- Middle shaft of a vehicle's two-stage spur reducer: takes torque from one gear and drives the output gear.
- Datum: the inner face of the first bearing. The second bearing's inner face is 58 mm away. Both are 25 x 52 x 15 mm and sit outside these faces.
- Output gear: module 2.5, 60 teeth, 20 degree pressure angle, axis 97.5 mm away, teeth from 4 to 34 mm.
- Driven gear: 30 mm bore, shrunk on, one 8 mm keyway, hub from 35.5 to 58 mm.
- Torque 48 N m lasting, 120 N m peak, in both directions, at up to 1,000 rpm. Runs in grease.
- Needed: 400 a year.

A 97.5 mm centre distance with a 60-tooth, module 2.5 gear leaves 18 teeth for the pinion. Its root is only 38.75 mm across. A separate pinion on a 30 mm keyed seat would keep about 1 mm over the keyway, so I cut the teeth on the shaft itself.

The teeth are 33 mm wide, 1.5 mm past the output gear at each side. Peak tooth force is 120/0.0225 = 5.3 kN, about 230 MPa at the root over the 30 mm of contact. That calls for case-hardened 16MnCr5.

The shaft is turned, the 8 mm keyseat milled and the pinion hobbed; after hardening the seats are ground. The gear seat is 30.05 mm, so the shrink grip carries the reversing torque and the key backs it up. The pinion's side is the gear's shoulder. At the other end a 32 mm collar stops the bearing.

The model, in FreeCAD:

```python
"""Layshaft, along Z. The first bearing's inner face is at z = -20, and the second's at z = -78: the brief's distances run toward -Z."""

import math
import FreeCAD as App
import Part
from FreeCAD import Vector

TIGHT, SNUG = 0.015, 0.03  # m5 on the bearing seats; P9 in the keyseat
SHRINK = 0.05
KEYS = {40: (12, 8, 45, 5), 35: (10, 8, 36, 5), 30: (8, 7, 18, 4), 19: (6, 6, 16, 3.5)}  # DIN 6885 by shaft: width, height, length, depth
LOW = (2.5, 18, 60)
BACKLASH = 0.12
FLOOR_Z = -20
SPLIT_Z = -78
LAY_PINION_Z = (-55.5, -22.5)
LAY_SEAT = 30
LAY_KEY_Z = -67


def ring(radius, count, start=0, x=0):
    return [(x + radius * math.cos(a), radius * math.sin(a)) for k in range(count) for a in [math.radians(start + 360 * k / count)]]


def turned(profile):
    """A round piece from its half section, as (diameter, z)."""
    points = [Vector(d / 2, 0, z) for d, z in profile]
    section = Part.Face(Part.makePolygon(points + points[:1]))
    return section.revolve(Vector(0, 0, 0), Vector(0, 0, 1), 360)


def keyseat(d, z):
    width, height, length, depth = KEYS[d]
    x, r = d / 2 - depth, (width - SNUG) / 2
    low, high = z - length / 2 + r, z + length / 2 - r
    slot = Part.Wire([
        Part.LineSegment(Vector(x, r, low), Vector(x, r, high)).toShape(),
        Part.Arc(Vector(x, r, high), Vector(x, 0, high + r), Vector(x, -r, high)).toShape(),
        Part.LineSegment(Vector(x, -r, high), Vector(x, -r, low)).toShape(),
        Part.Arc(Vector(x, -r, low), Vector(x, 0, low - r), Vector(x, r, low)).toShape(),
    ])
    return Part.Face(slot).extrude(Vector(height, 0, 0))


def tip_diameter(module, teeth):
    return module * (teeth + 2)


def spline(points):
    curve = Part.BSplineCurve()
    curve.interpolate(points)
    return curve.toShape()


def spur_teeth(module, teeth, low, high):
    """An involute spur gear's rim and web, with a tooth on +X."""
    # The hob's fillets at the roots are drawn as corners
    pitch, pressure = module * teeth / 2, math.radians(20)
    base, root, tip = pitch * math.cos(pressure), pitch - 1.25 * module, pitch + module
    involute = lambda a: math.tan(a) - a
    half = lambda r: math.degrees((math.pi * module / 2 - BACKLASH) / 2 / pitch + involute(pressure) - involute(math.acos(min(base / r, 1))))
    start = max(base, root + 0.25 * module)
    radii, edges = [start + (tip - start) * (k / 4) ** 1.5 for k in range(5)], []
    at = lambda r, angle: Vector(*ring(r, 1, angle)[0], low)
    for turn in (360 * k / teeth for k in range(teeth)):
        rise, fall = [at(r, turn - half(r)) for r in radii], [at(r, turn + half(r)) for r in radii[::-1]]
        foot, after = half(start) + 20 / teeth, turn + 360 / teeth
        edges += [Part.LineSegment(at(root, turn - foot), rise[0]).toShape(), spline(rise), Part.Arc(rise[-1], at(tip, turn), fall[0]).toShape(), spline(fall),
                  Part.LineSegment(fall[-1], at(root, turn + foot)).toShape(), Part.LineSegment(at(root, turn + foot), at(root, after - foot)).toShape()]
    return Part.Face(Part.Wire(edges)).extrude(Vector(0, 0, high - low))


def core(profile, tip, d):
    """A gear blank's section without its toothed rim."""
    return [(d if size == tip else size, z) for size, z in profile]


def solid_bar(profile):
    return turned([(0, profile[0][1]), *profile, (0, profile[-1][1])])


LAY_TIP = tip_diameter(*LOW[:2])
LAY_PROFILE = [(23, SPLIT_Z - 15), (25 + TIGHT, SPLIT_Z - 14), (25 + TIGHT, SPLIT_Z + 0.5), (LAY_SEAT - 1, SPLIT_Z + 0.5), (LAY_SEAT + SHRINK, SPLIT_Z + 1), (LAY_SEAT + SHRINK, LAY_PINION_Z[0]), (LAY_TIP, LAY_PINION_Z[0]), (LAY_TIP, LAY_PINION_Z[1]),
               (32, LAY_PINION_Z[1]), (32, FLOOR_Z), (25 + TIGHT, FLOOR_Z), (25 + TIGHT, FLOOR_Z + 14), (23, FLOOR_Z + 15)]

shaft = solid_bar(core(LAY_PROFILE, LAY_TIP, 34))
shaft = shaft.fuse(spur_teeth(*LOW[:2], *LAY_PINION_Z)).removeSplitter()
shaft = shaft.cut(keyseat(LAY_SEAT, LAY_KEY_Z))

result = shaft
Part.show(result)
```
